Background: a prize crane hoists its grabber on a braided line, 1.5 mm thick, which this pulley turns from the drum down to the trolley's centre.
- It turns on a fixed 4 mm steel pin, between two steel cheeks 12 mm apart.
- A steel cover passes over it, 12.4 mm from the pin's axis. A slack line must not slip past the rim.
- The line's centre must run 9 mm from the axis.
- The drum is 61 mm away. As it winds, the line wanders up to 4.6 mm to either side of the pulley's middle.
- The line moves at 165 mm/s and normally pulls 25 N, which puts 44 N on the pin; in a jam it is 93 N.
- About 550,000 hoists in five years, with lint and no oiling.
- Quantity: 8,000 a year.

Acetal runs dry on a steel pin, so the pulley needs no separate bearing. The hub is 11.6 mm long, almost the full space between the cheeks, which spreads the load: 44 / (4 × 11.6) = 0.95 MPa in normal use and 2 MPa in a jam. The bore is 4.2 mm at its narrow end and widens slightly for the mould.

The line arrives from either side, so the groove is a wide V. Its mouth is 9.4 mm across and guides the line down to a flat root 1.2 mm wide. The root's radius of 8.25 mm puts the line's centre at 9 mm.

The rim's radius is 11.5 mm. That leaves 0.9 mm under the cover and 0.4 mm at each cheek, both less than the line's thickness.

Between hub and rim the body is cored out to a 2 mm web, to avoid a thick lump that would shrink unevenly. Two jaws in the mould form the groove.

The part in FreeCAD (millimetres):

```python
"""Line pulley. Its rim nearly fills the space between the two cheeks."""

import FreeCAD as App
import Part
from FreeCAD import Vector

DRAFT = 0.01  # of moulded bores and seats, per mm of length
SHORT_PIN_D = 4
LINE_D = 1.5
SHEAVE_R, SHEAVE_FLANGE_R, SHEAVE_RIM, SHEAVE_L = 9, 11.5, 11.2, 11.6


bore, hub, half, rim, root = SHORT_PIN_D / 2 + 0.1, 4, SHEAVE_L / 2, SHEAVE_RIM / 2, SHEAVE_R - LINE_D / 2
side = [(hub - 0.1, half), (hub, 1), (root - 1.6, 1), (SHEAVE_FLANGE_R - 1.4, rim), (SHEAVE_FLANGE_R, rim), (SHEAVE_FLANGE_R, rim - 0.9), (root, 0.6)]
outline = [(bore + DRAFT * SHEAVE_L, half), *side, *[(r, -z) for r, z in reversed(side)], (bore, -half)]
points = [Vector(r, 0, z) for r, z in outline]
profile = Part.Face(Part.makePolygon(points + points[:1]))
pulley = profile.revolve(Vector(0, 0, 0), Vector(0, 0, 1), 360)

result = pulley
Part.show(result)
```
